When power goes, a spring lifts this pin into the path of a star-shaped wheel and so stops a robot joint.

Measure from the top of its guide bush, which has a 6 mm bore and is 10 long. Below the bush a 6.2 mm hole runs on to 20 deep. The spring, 5.5 mm across, stands in it and needs 7 mm of height when the pin is down. It pushes with 2 to 3.1 N.

The wheel is up to 2 mm thick with its lower face 4 mm above the bush. Its arms end 2 mm short of the pin's axis. The pin rises 3 mm, and down it must clear the wheel. A 2 mm solenoid rod presses on its top.

An arm may strike it sideways with about 1.2 kN, an estimate. The guide runs dry. Six a robot, 30,000 a year.

A plain 6 mm pin would overlap the arms by only 1 mm. A head 11 mm across overlaps them by 3.5, and also rests on the bush when the pin is down. A headed pin in such numbers is a cold heading job, in 23MnB4 bolt steel.

The head is 3 mm high. Down, it stays 1 mm under the wheel. Raised by 3, it spans 3 to 6 mm and covers the wheel's full thickness.

The shank is 13 long, so it still fills the 10 mm bush when raised, and it leaves the spring its 7 mm when down. A blow of 1.2 kN acts 5 mm above the bush. On a 5.94 mm shank that makes 6,000 / 20.6 = 290 MPa, well within the steel once hardened to 42 HRC. Hardening is also for the wheel's edge, which would dent a soft head. The shank is ground to run freely in the bush.

CAD program (CadQuery, mm):

```python
"""Brake pin."""

import cadquery as cq

SLIP = 0.06
PIN_D = 6
PIN_LENGTH = 13
PIN_HEAD_D = 11
PIN_HEAD = 3


def brake_pin_profile(stock=0):
    r = (PIN_D - SLIP) / 2 + stock
    return [(0, -PIN_LENGTH), (r - 0.3, -PIN_LENGTH), (r, 0.3 - PIN_LENGTH), (r, 0), (PIN_HEAD_D / 2, 0), (PIN_HEAD_D / 2, PIN_HEAD - 0.3), (PIN_HEAD_D / 2 - 0.3, PIN_HEAD), (0, PIN_HEAD)]


profile = brake_pin_profile()

result = cq.Workplane("XZ").polyline(profile).close().revolve(360, (0, 0), (0, 1))
```
